Wanted: the impeller of a water-jet thruster. It moves 10.7 l/s against 34 kPa at 6,500 rpm, and turns clockwise seen from astern; short spells in reverse clear weed. Zero is its front face, aft positive.

It runs in a 66 mm bore. In front stands the motor's rotor, tapering to 40.7 mm at -2 mm; only its 14 mm pad reaches zero and touches you, and cooling water with grit leaves through the slit round the pad. The shaft is 5.98 mm, with a 2 mm key that stands up to radius 3.8 and ends at 7.5 mm. A 10 mm washer seats at 12 mm, then an M5 lock nut, and the shaft ends at 21 mm. Fixed vanes follow: their rim begins at 18.5 mm, and their 39 mm hub at 22 mm.

Thrust on it is 120 N forward, peak torque 1.2 N m. Sea water with sand, and debris up to 6.6 mm. 300 a year.

Between a 40 mm hub and the bore there are 2,165 mm², so the water passes at 4.9 m/s. A helix of 55 mm lead advances 6.0 m/s at this speed; the excess turns the water and raises the pressure. Four right-handed blades do it. They are 65 mm across, which leaves 0.5 mm at the tips.

I make it from 6061-T6, turned to a hub with a rim and then milled. Slots 6 mm wide separate the blades, so none hides behind another and a cutter reaches the pressure faces from one end and the backs from the other. The pressure face is a true helix; the arched back gives 1.8 mm of thickness along the axis in the middle and thin edges. Root fillets of 3 mm stiffen the blades.

The hub is 19.5 mm long and steps down to 39 mm to meet the vanes' hub. A 30 mm pocket in its rear takes washer and nut out of the stream.

The model, in FreeCAD:

```python
"""Impeller."""

import math

import FreeCAD as App
import Part
from FreeCAD import Vector

EDGE = 0.3  # broken edges
PUMP_D = 66
BEARING_BORE = 6
ROTOR_BASE_X, ROTOR_BASE_L = 82.5, 7.5
HUB_BORE = BEARING_BORE  # of rotor base and impeller, H7
KEY_W = 2
KEY_HUB_DEEP = 1
IMPELLER_X, IMPELLER_L, IMPELLER_RIM_L = ROTOR_BASE_X + ROTOR_BASE_L, 19.5, 15
IMPELLER_D, HUB_D, HUB_END_D = PUMP_D - 1, 40, 39
BLADES, BLADE_LEAD = 4, 55  # right-handed; the jet drives the whole thruster with 75 N at the motor's rated torque and loaded speed
BLADE_T, BLADE_END_T, BLADE_FILLET = 1.8, 0.2, 3  # along the axis; the pressure face is a true helix, and the back is arched
BLADE_START, BLADE_SECTIONS = 0.5, 7
BLADE_GAP, BLADE_GAP_R = 6, HUB_D / 2 - 0.3  # the slot between two blades, and the radius at which it ends
NUT_POCKET_D, NUT_SEAT_X = 30, 102
ORIGIN, AXIS = Vector(0, 0, 0), Vector(0, 0, 1)


def half_section(*corners):
    """Half section of a round piece, through corners (radius, z); "C" or "R" and a size after a corner chamfer or round it."""
    points = [Vector(corner[0], 0, corner[1]) for corner in corners]
    starts, ends, corner_edges = [], [], []
    for i, corner in enumerate(corners):
        point = start = end = points[i]
        edge = None
        if len(corner) == 4:
            kind, size = corner[2:]
            before = (points[i - 1] - point).normalize()
            after = (points[(i + 1) % len(points)] - point).normalize()
            start, end = point + before * size, point + after * size
            if kind == "C":
                edge = Part.LineSegment(start, end).toShape()
            else:  # all rounded corners are square
                middle = point + (before + after) * (size * (1 - math.sqrt(0.5)))
                edge = Part.Arc(start, middle, end).toShape()
        starts.append(start)
        ends.append(end)
        corner_edges.append(edge)
    edges = []
    for i, edge in enumerate(corner_edges):
        edges.append(Part.LineSegment(ends[i - 1], starts[i]).toShape())
        if edge:
            edges.append(edge)
    return Part.Wire(edges)


def hub_keyway():
    return Part.makeBox(HUB_BORE / 2 + KEY_HUB_DEEP, KEY_W, IMPELLER_L, Vector(0, -KEY_W / 2, 0))


def impeller_blank_section():
    seat = NUT_SEAT_X - IMPELLER_X
    return half_section(
        (HUB_BORE / 2, 0, "C", EDGE), (IMPELLER_D / 2, 0), (IMPELLER_D / 2, IMPELLER_RIM_L), (HUB_END_D / 2, IMPELLER_RIM_L),
        (HUB_END_D / 2, IMPELLER_L, "C", EDGE), (NUT_POCKET_D / 2, IMPELLER_L, "C", EDGE), (NUT_POCKET_D / 2, seat), (HUB_BORE / 2, seat))


def blade_faces(angle):
    """Heights of a blade's back and of its pressure face, at that angle from the middle of the slot before it."""
    share = angle * BLADES / 360
    face = BLADE_START + BLADE_LEAD * angle / 360
    return face - BLADE_END_T - (BLADE_T - BLADE_END_T) * 4 * share * (1 - share), face


def blade_section(angle):
    """Through a blade, in a plane through the axis."""
    hub, tip, foot = HUB_D / 2 - 0.04, IMPELLER_D / 2 + 1, BLADE_FILLET + 0.1  # the root fillet runs out just under the hub's face
    back, face = blade_faces(angle)
    section = half_section((hub - 1, back - foot), (hub, back - foot), (hub, back, "R", BLADE_FILLET), (tip, back),
                           (tip, face), (hub, face, "R", BLADE_FILLET), (hub, face + foot), (hub - 1, face + foot))
    return section.rotated(ORIGIN, AXIS, angle)


def blade_slot():
    """The slot between two blades, on +x."""
    half = BLADE_GAP / 2
    near, far = BLADE_GAP_R + half, BLADE_GAP_R + IMPELLER_D / 2
    end = Part.Arc(Vector(near, half, 0), Vector(BLADE_GAP_R, 0, 0), Vector(near, -half, 0)).toShape()
    sides = Part.makePolygon([Vector(near, -half, 0), Vector(far, -half, 0), Vector(far, half, 0), Vector(near, half, 0)])
    return Part.Face(Part.Wire([end] + sides.Edges)).extrude(Vector(0, 0, IMPELLER_L))


sections = [blade_section(360 / BLADES * k / (BLADE_SECTIONS - 1)) for k in range(BLADE_SECTIONS)]
blade = Part.makeLoft(sections, True, False, False, 8)
slot = blade_slot()
turns = [360 / BLADES * k for k in range(BLADES)]

impeller = Part.makeCylinder(HUB_D / 2, IMPELLER_L)
impeller = impeller.fuse([blade.rotated(ORIGIN, AXIS, turn) for turn in turns])
impeller = impeller.common(Part.Face(impeller_blank_section()).revolve(ORIGIN, AXIS, 360))
impeller = impeller.cut([slot.rotated(ORIGIN, AXIS, turn) for turn in turns] + [hub_keyway()])

result = impeller.removeSplitter()
Part.show(result)
```
